Design the upper part of a test-tube rack, 1,200 a year, for tubes 25 mm across and 150 mm long. A separate polypropylene floor, 104 x 296 mm, closes it below and carries the tubes' feet. Measure from the centre of the floor's top face.

A nozzle stops over three columns 30 mm apart and ten rows 28 mm apart, centred, so the tubes must stand upright there. Their tops come 147 mm up, and people pull them out by hand. The chemist must see the liquid from the side. Racks lie side by side at 108 mm pitch and are drawn out forwards with up to 8 N; there is 15 mm of room in front.

At the rear end, a reader looks for a 30 mm disc tag, 3 mm thick, centred 39 mm up. It is fixed by an M4 x 12 screw with a 5 mm nut. Full tubes weigh 3 kg. Solvent drips on the rack, and it is washed often.

Solvent, washing and 1,200 pieces a year point to moulded polypropylene. The shape is an open-bottomed box with 2.5 mm walls, 90 mm high, which leaves 57 mm of each tube to grip. It is welded to the floor.

The thirty holes are 25.8 mm wide, 0.4 mm clear of the tube all round, and flare to 26.8 mm at the top to guide it in. Between rows that leaves a web of only 1.2 to 2.2 mm, the price of ten rows in this length.

Large windows in both long sides show the liquid. All sides lean by 3°, so the mould's halves shut against each other in the windows and need no slides there. One slide forms the slot above the front grip, a ledge 80 mm wide that reaches 9.5 mm past the floor. Below it is a shallow label recess.

The tag's 4.5 mm hole is drilled 15 mm off centre, between two tube columns, because the screw's end would touch a tube on the centre line.

The part in build123d (millimetres):

```python
"""Rack, upper part. The origin is the centre of the floor's underside, 12 mm below the brief's datum."""

from math import radians, tan
from build123d import *

X = Vector(1, 0, 0)
Y = Vector(0, 1, 0)
Z = Vector(0, 0, 1)
CUT = Mode.SUBTRACT
CLEAR = {3: 3.4, 4: 4.5, 5: 5.5}
T = 1.2
DRAFT = 1
RACK_W = 104
RACK_L = 296
RACK_H = 102
RACK_WALL = 2.5
RACK_FLOOR = 12
HOLE_D = 25.8
COLUMNS = 3
ROWS = 10
COLUMN_PITCH = 30
ROW_PITCH = 28
RACK_DRAFT = 3  # the sides lean so that the mould shuts in their windows
GRIP_W = 80
GRIP_Z = 78
TAG_Z = 51


def at(point, z=Z, x=None):
    return Plane(Vector(point), x_dir=x or (Y if abs(Vector(z).X) > 0.1 else X), z_dir=z).location


TAG = Pos(COLUMN_PITCH / 2, (TAG_Z - RACK_FLOOR) * tan(radians(RACK_DRAFT)) - RACK_L / 2, TAG_Z) * Rot(X=90 - RACK_DRAFT)  # faces its reader


def pierce(places, d, depth=T):
    """Screw holes through a wall, from places on its outer face."""
    with Locations(places):
        Cylinder(d / 2, 2 * depth + 0.2, mode=CUT)


def pad(place, w, h, r, depth, mode=Mode.ADD, taper=0):
    with BuildSketch(Plane(place)) as outline:
        RectangleRounded(w, h, r) if 2 * r < min(w, h) else SlotOverall(max(w, h), min(w, h), rotation=90 * (h > w))
    extrude(outline.sketch, depth, mode=mode, taper=taper)


def prism(plane, points, length, mode=Mode.ADD, r=0):
    with BuildSketch(plane) as outline:
        Polygon(*points, align=None)
        if r:
            fillet(outline.vertices(), r)
    extrude(outline.sketch, length, dir=plane.z_dir, mode=mode)


def drafted(xs, ys, z0, z1, r, draft=DRAFT, mode=Mode.ADD):
    """A rounded block that narrows from z0 toward z1."""
    pad(at((sum(xs) / 2, sum(ys) / 2, z0), Z if z1 > z0 else -Z), xs[1] - xs[0], ys[1] - ys[0], r, abs(z1 - z0), mode, draft)


def rack_form(inset=0):
    with BuildPart() as form:
        drafted((inset - RACK_W / 2, RACK_W / 2 - inset), (inset - RACK_L / 2, RACK_L / 2 - inset), RACK_FLOOR, RACK_H - inset, 8.5 - inset, RACK_DRAFT)
    return form.part


def rack_moulding():
    face = RACK_L / 2 - (GRIP_Z - RACK_FLOOR) * tan(radians(RACK_DRAFT))
    with BuildPart() as rack:
        add(rack_form())
        pad(at((0, face - 1, GRIP_Z), Y), GRIP_W, 3.4, 1, 14, taper=DRAFT)
        add(rack_form(RACK_WALL), mode=CUT)
        for s in (-1, 1):  # open sides
            prism(Plane.YZ.offset(-RACK_W), [(s * 10, 0), (s * 130, 0), (s * 124, RACK_H - 22), (s * 16, RACK_H - 22)], 2 * RACK_W, CUT, 5)
        pad(at((0, face + 1, GRIP_Z + 7), -Y), GRIP_W, 8, 2, 5, CUT, 2)
        pad(Pos(0, face, GRIP_Z) * Rot(X=RACK_DRAFT) * at(Z * -33, -Y), GRIP_W, 46, 2, 0.4, CUT, 10)  # label recess
        with Locations((0, 0, RACK_H)), GridLocations(COLUMN_PITCH, ROW_PITCH, COLUMNS, ROWS):
            Cone(HOLE_D / 2, HOLE_D / 2 + 0.5, RACK_WALL, align=(Align.CENTER, Align.CENTER, Align.MAX), mode=CUT)
    return rack.part


with BuildPart() as rack:
    add(rack_moulding())
    pierce([TAG], CLEAR[4], RACK_WALL)

result = rack.part
```
